A two-cell lithium pack for a toy controller needs a lid that closes its ABS tray for good, so that no child can reach the cells; 100,000 a year. The tray is 54 x 90.6 mm outside with 2.5 mm corners and 1.2 mm walls; from its rim as z 0, mid-width as x 0 and its front face as y 0, the circuit board's top lies at z -11 mm and must be kept down at x ±22 mm, y 10 mm, where its 2.4 mm holes sit on 2 mm studs of the tray, two 3 mm contact posts end at z 0 at x ±10 mm, y 5.3 mm, where sprung pins 1.4 mm thick reach them from above, and the cells' tops lie at z -1.8 mm and may swell 0.8 mm; cells may also be 0.5 mm thicker, and tape and connecting strips need room too. The bay that takes the pack has its roof at z 1.4 mm, with a 0.6 mm radius round its edge.

A lid that never opens can be welded, which needs no screws and no room for them. ABS on ABS welds well by ultrasound, so the lid is injection moulded in the tray's material. A flat plate on the flat top of the wall would melt slowly and in patches, so a ridge that melts first runs round the plate's underside over the middle of the tray's wall: 0.3 mm high, 0.6 mm wide at its foot and 0.05 mm at its tip. Spread over the 1.2 mm wall, it becomes a film of (0.6 + 0.05) / 2 x 0.3 / 1.2 = 0.08 mm. The gaps under the lid, given below without this film, grow by as much.

The plate covers the tray's full outline and is 1.2 mm thick, which with the weld's film leaves 1.4 - 1.2 - 0.08 = 0.12 mm under the roof of the bay. Its upper edge is rounded by 0.6 mm to clear the radius there.

A rim 1 mm wide and 0.5 mm deep drops inside the tray's wall with 0.1 mm of play and centres the lid for welding; 0.2 mm of it is inside before the ridge melts. The rim still leaves 1.3 mm above the cells, and covers only their outermost 0.7 mm, where they hardly swell. Under the plate, the thickest cells when swollen leave 1.8 - 0.5 - 0.8 = 0.5 mm for tape and strips.

Two 3.4 mm pegs, 10.85 mm long, reach down to 0.15 mm above the board. Still 3.2 mm thick at their tips, they cover its holes and so keep it on the studs without screws and without pressing on it while the lid is welded.

Two 3.6 mm holes let the sprung pins through to the posts. Everything draws in one direction, so the mould has no slides.

The model, in CadQuery:

```python
"""Battery lid. The tray's rim lies at z 13.4 here, and its front face at y -41.8."""

import cadquery as cq

GAP = 0.1
DRAFT = 0.6
CORNER_R = 0.6
RIDGE_W, RIDGE_TIP, RIDGE_H, RIDGE_LEAN = 0.6, 0.05, 0.3, 42.5  # the lean of its flanks takes it from foot to tip
PACK_W, PACK_Y0, PACK_Y1, PACK_Z0, PACK_H, PACK_WALL = 54, -41.8, 48.8, 0.4, 13.4, 1.2
PACK_BOARD_Y = -31.8
PACK_BOARD_T = 0.8
PACK_FLOOR = PACK_Z0 + PACK_WALL
PACK_BOARD_TOP = PACK_FLOOR + PACK_BOARD_T
PACK_PEGS, CONTACTS = [(s * 22, PACK_BOARD_Y) for s in (-1, 1)], [(s * 10, -36.5) for s in (-1, 1)]


def pack_outline(z, wall=0):
    outline = (
        cq.Sketch()
        .rect(PACK_W - 2 * wall, PACK_Y1 - PACK_Y0 - 2 * wall)
        .vertices()
        .fillet(2.5 - wall)
    )
    return cq.Workplane("XY", origin=(0, (PACK_Y0 + PACK_Y1) / 2, z)).placeSketch(outline)


plate = pack_outline(PACK_H).extrude(PACK_WALL).faces(">Z").edges().fillet(CORNER_R)

# ridge that melts in the weld
ridge = (
    pack_outline(PACK_H, (PACK_WALL - RIDGE_W) / 2)
    .extrude(-RIDGE_H, taper=RIDGE_LEAN)
    .cut(
        pack_outline(PACK_H - RIDGE_H, (PACK_WALL + RIDGE_TIP) / 2)
        .extrude(RIDGE_H, taper=RIDGE_LEAN)
    )
)

lip = (
    pack_outline(PACK_H, PACK_WALL + GAP)
    .extrude(-0.5)
    .cut(pack_outline(PACK_H, PACK_WALL + 1.1).extrude(-0.5))
)

pegs = (
    cq.Workplane("XY", origin=(0, 0, PACK_H))
    .pushPoints(PACK_PEGS)
    .circle(3.4 / 2)
    .extrude(-(PACK_H - PACK_BOARD_TOP - 0.15), taper=DRAFT)
)

contact_holes = (
    cq.Workplane("XY", origin=(0, 0, PACK_H))
    .pushPoints(CONTACTS)
    .circle(3.6 / 2)
    .extrude(PACK_WALL)
)

result = plate.union(ridge).union(lip).union(pegs).cut(contact_holes)
```
